One side of a robot's wrist turns on a reducer. The other side needs a hollow journal, which is this part. It is fixed to the wrist body and turns with it.

Heights count from its seat on the body, which has a 31.5 mm bore to centre it. The bearing, 50 × 65 × 7 mm, sits in the forearm from 4 to 11 mm. The reducer fixes the wrist sideways, so the bearing's inner ring must be free to slide about 0.5 mm but not come off.

Two 4 mm motor leads pass through the middle, held by a rubber bush 27.6 mm across, made for a 27 mm bore. A fixed guard covers the end: its underside is at 13.7 mm, and its tube, 29 mm outside, reaches down to 6.8 mm.

Radial load is 500 N at worst. The joint may warm by 30 °C. 300 a year.

The bearing has to slide on this journal, so the fit must last when the joint warms. A journal 0.01 mm under 50 mm is too large for some bearings: a standard bore may itself be 0.012 mm under, and would bind by 0.002 mm. So the journal is drawn at 49.98 mm and turned to 49.975 to 49.985 mm, which leaves 0.003 to 0.025 mm of play. It is of C45, a steel like the bearing's, so that play lasts. An aluminium ring would grow about 50 × 11e-6 × 30 = 0.017 mm more than the bearing and could jam it.

Spigot and journal are turned in one chucking, so the bearing runs true to the body's bore. A 54 mm head begins at 11.5 mm, which leaves the bearing its 0.5 mm and keeps it on. The head ends at 13 mm, 0.7 under the guard.

Inside, a 27 mm neck grips the bush. Above 4 mm the bore opens to 44, which clears the guard's tube and leaves a floor for four M3 screws on a 37.5 mm circle. Their heads end at 7 mm, beside the tube and clear of it. The ring is blackened against rust.

CAD program (CadQuery, mm):

```python
"""Wrist ring."""

import cadquery as cq

LEAD_IN = 0.5
SLIP = 0.03  # off a spigot or journal in an H7 bore
CLEARANCE = {3: 3.4, 4: 4.5, 5: 5.5, 6: 6.6, 8: 9, 10: 10.3}
BEARING_BORE, BEARING_WIDTH = 50, 7
BEARING_FLOAT = 0.5  # the reducer locates a link; the bearing opposite is free to settle between its shoulder and the ring's head
BEARING_SLIP = 0.02  # the journal under the bearing's bore, turned to within 0.005 either way; a standard bore may itself be 0.012 under
WRIST_RING_BORE, WRIST_RING_SPIGOT, WRIST_RING_NECK, WRIST_RING_CIRCLE = 44, (31.5, 2), 27, 37.5
WRIST_RING_SEAT, WRIST_RING_HEAD = 4, (54, 2)


def steps(z, *lengths, lead=LEAD_IN, hollow=False):
    """A stepped profile from (diameter, up to z) pairs, with both ends chamfered."""
    points, edge = [], 2 * lead * (1 if hollow else -1)
    for d, top in lengths:
        points += [(d, z), (d, top)]
        z = top
    (d0, z0), (d1, z1) = points[0], points[-1]
    return [(d0 + edge, z0), (d0, z0 + lead), *points[1:-1], (d1, z1 - lead), (d1 + edge, z1)]


# its head holds the bearing in
(spigot, deep), (head, thick) = WRIST_RING_SPIGOT, WRIST_RING_HEAD
top = WRIST_RING_SEAT + BEARING_WIDTH + thick

outside = steps(
    -deep,
    (spigot - SLIP, 0),
    (BEARING_BORE - BEARING_SLIP, top - thick + BEARING_FLOAT),
    (head, top),
)
inside = steps(-deep, (WRIST_RING_NECK, WRIST_RING_SEAT), (WRIST_RING_BORE, top), hollow=True)

ring = (
    cq.Workplane("XZ")
    .polyline([(d / 2, z) for d, z in outside + inside[::-1]])
    .close()
    .revolve(360, (0, 0), (0, 1))
)

screw_holes = (
    cq.Workplane("XY", origin=(0, 0, WRIST_RING_SEAT))
    .polarArray(WRIST_RING_CIRCLE / 2, 45, 360, 4)
    .circle(CLEARANCE[3] / 2)
    .extrude(-(WRIST_RING_SEAT + 0.3))
)

result = ring.cut(screw_holes)
```
